The battery and control board of a toy truck share one box at its tail. You have the lower half. The datum is the box's centre, at the height of the two frame beams' middles.

- Beams: 40 mm left and right of the datum, 72.2 mm clear between them, tops at +3.75 mm. Each has upright pin holes level with the datum and 16 mm ahead of it. Pin holes are 4.9 mm with counterbores 6.1 x 0.8 mm, and building layers are 8 mm apart.
- Contents: two pouch cells, 37 x 25 x 6 mm, each on 0.6 mm tape.
- Board: 66.6 x 34.6 mm, underside at +14 mm. Its solder joints need 2 mm below.
- The lid meets the base at +14 mm. Four 2.2 mm tapping screws at (±29.4, ±13.6) go through lid and board, and reach 6.2 mm into the base.

A finger presses the button on the rear side, with perhaps 10 N. 20,000 a year.

The box has to hang between the beams, so the tray is 71.8 mm long, with 0.2 mm of play at each end. An ear at each end lies over its beam, one 8 mm layer up, and two pins hold it. Ear and beam are drawn 0.35 mm apart, so the pins' collars, which sit in the counterbores, carry the box. The ears run the full 39.6 mm width. The pins stand 16 mm apart in each ear and 80 mm from ear to ear, so pressing the button cannot twist the box. Each ear has five holes on the 8 mm grid, and three of them stay free.

The tray's underside lies at -4 mm. A 1.7 mm floor and 13.2 mm of cells and tape bring the stack to +10.9 mm, which leaves 3.1 mm under the board for its solder joints.

Four posts, 5.2 mm across, stand clear of the cells. They carry the board and take the screws in 1.8 mm pilot holes, 9 mm deep. ABS suits self-tapping screws and snap-in pins. The mould parts through the ears' middle, so walls and ears draft both ways and no slides are needed.

The model, in CadQuery:

```python
"""Unit base. Tray for the cells, with posts for the board and a row of pin holes at each end. Its underside is z = 0 here, 4 mm below the datum."""

import math
import cadquery as cq

PITCH = 8  # one stud; every hole, pin and axle mates with the 8 mm studless building standard
THICK = 7.8  # along a hole
WIDE = 7.5  # across a beam
HOLE = 4.9
COUNTERBORE = 6.1
COUNTERBORE_DEEP = 0.8
DRAFT = 0.6  # degrees
SLOPE = math.tan(math.radians(DRAFT))
HALF = THICK / 2
SHOULDER = HALF - COUNTERBORE_DEEP  # where a pin's lip catches
TAPPING = {"d": 2.2, "pilot": 1.7, "clear": 2.4, "head": 4.2, "high": 1.8, "long": 9.5}
UNIT = (71.8, 39.8, 31.8)
UNIT_WALL = 1.7
UNIT_EARS = (5, 1.5)  # studs: outward, up
UNIT_SEAM = 18
UNIT_SCREWS = [(x, y) for x in (-29.4, 29.4) for y in (-13.6, 13.6)]


def turned(outline):
    """A body of revolution about z from (radius, z) corners."""
    return cq.Workplane("XZ").polyline(outline).close().revolve(360, (0, 0, 0), (0, 1, 0))


def tapered(d, wide_at, narrow_at):
    """A round boss or core with draft, d across at its wide end."""
    return turned([(0, wide_at), (d / 2, wide_at), (d / 2 - SLOPE * abs(wide_at - narrow_at), narrow_at), (0, narrow_at)])


def drafted(sketch, wide_at, narrow_at):
    """A sketch on z = wide_at, drawn with draft to another height."""
    return cq.Workplane("XY", origin=(0, 0, wide_at)).placeSketch(sketch).extrude(narrow_at - wide_at, taper=DRAFT)


def pin_hole():
    """The counterbored hole along z that a pin snaps into."""
    floor = COUNTERBORE / 2 - 0.02
    mouth = floor + 2 * SLOPE * (4 - SHOULDER)
    end = HOLE / 2 + SLOPE * SHOULDER
    return turned([(0, -4), (mouth, -4), (floor, -SHOULDER), (end, -SHOULDER), (HOLE / 2, 0), (end, SHOULDER), (floor, SHOULDER), (mouth, 4), (0, 4)])


EAR_Z = UNIT_EARS[1] * PITCH
EAR_HOLES = [(side * UNIT_EARS[0] * PITCH, y * PITCH) for side in (-1, 1) for y in range(-2, 3)]


def unit_outline(inset=0.0):
    return cq.Sketch().rect(UNIT[0] - 2 * inset, UNIT[1] - 2 * inset).vertices().fillet(3 - inset)


def placed(body, points, z=0):
    """Copies of a body at points on a level."""
    shape = body.val()
    return cq.Workplane("XY", origin=(0, 0, z)).pushPoints(points).eachpoint(lambda loc: shape.moved(loc))


ear_outline = cq.Sketch().rect(WIDE + 2, UNIT[1] - 0.2).vertices().fillet(2)
ear = (
    drafted(ear_outline, EAR_Z, EAR_Z - HALF)
    .union(drafted(ear_outline, EAR_Z, EAR_Z + HALF))
    .translate((UNIT_EARS[0] * PITCH - 1, 0, 0))
)

base = (
    drafted(unit_outline(), EAR_Z, 0)
    .union(drafted(unit_outline(), EAR_Z, UNIT_SEAM))
    .union(ear)
    .union(ear.mirror("YZ"))
    .cut(drafted(unit_outline(UNIT_WALL), UNIT_SEAM, UNIT_WALL))
    .union(placed(tapered(5.2, UNIT_WALL, UNIT_SEAM), UNIT_SCREWS))
    .cut(placed(tapered(TAPPING["pilot"] + 0.1, UNIT_SEAM, UNIT_SEAM - 9), UNIT_SCREWS))
    .cut(placed(pin_hole(), EAR_HOLES, EAR_Z))
)

result = base
```
